This link bends the knee of a stepping machine. It joins a crank pin above to the nose of a knee plate below, 360 mm between centres, with both axes parallel.

Each end turns on a 20 mm journal in a bought flanged bush: 23 outside, 11.5 long, flange 30 by 1.5. At the crank the flange lies on the link's outer face, at the knee on the inner one. Between its ends the link swings through a floor slot 10.5 wide. An acetal guard under the floor, centred on the link as it is fitted, narrows this to 7.85, and the link must not rub there. Its end play at the knee is 0.25 each way. At the crank it is 0.25 outward but up to 0.5 inward, because a second link shares that journal and gives way by 0.25 too.

The worst load is a push of 4.1 kN, with the whole patient on one raised foot. It makes up to 30 cycles a minute, several sessions a day, without grease. Yearly need: 500.

A long link that is pushed fails by buckling, so I size it for that first. A flat bar 30 wide and 6.35 thick has 640 mm⁴ in its weak direction. Over 360 mm between pins it buckles at about 10 kN, two and a half times the load. At 4.76 thick the limit would be 4.3 kN, almost the load itself. Plain compression is only 22 MPa, so S235 is enough.

The blank is laser-cut from plate and stays flat. It leaves 2 mm a side to the steel of the floor slot, but only 0.75 to the acetal guard. The end play lets the link shift by up to 0.75 in all, so if the guard were centred while the link lay hard against one side, the link could rub on the other. Push the link both ways as the guard is set, and screw the guard tight midway: the play then takes at most 0.38 a side, and 0.37 is left. The eyes grow to 34 across, which keeps 5.5 mm of steel round each 23 mm hole, and run into the bar through R30 corners.

A laser's edge is too rough for a press fit, so both holes are reamed. Each is chamfered on the face where its bush enters: the outer face at the crank, the inner one at the knee.

The model, in CadQuery:

```python
"""Knee rod. The crank's hole lies at the origin and the knee's at +X; +Z is the outer face."""

import cadquery as cq

PLATE_T = 6.35
ROD_L = 360
LINK_W, EYE_R = 30, 17
LINK_BUSH_D = 23  # ISO 3547 flanged bushes, lined with PTFE, which run dry

length = ROD_L
t = PLATE_T

link = (
    cq.Workplane("XY")
    .box(length, LINK_W, t, centered=(False, True, True))
    .pushPoints([(0, 0), (length, 0)])
    .circle(EYE_R)
    .extrude(t / 2, both=True)
)
link = (
    link.edges("|Z")
    .edges(cq.selectors.BoxSelector((1, -EYE_R, -t), (length - 1, EYE_R, t)))
    .fillet(LINK_W)
)

# Each is chamfered on the face that its bush enters by.
link = (
    link.faces(">Z")
    .workplane(origin=(0, 0, 0))
    .cskHole(LINK_BUSH_D, LINK_BUSH_D + 1, 90)
    .faces("<Z")
    .workplane(origin=(length, 0, 0))
    .cskHole(LINK_BUSH_D, LINK_BUSH_D + 1, 90)
)

result = link
```
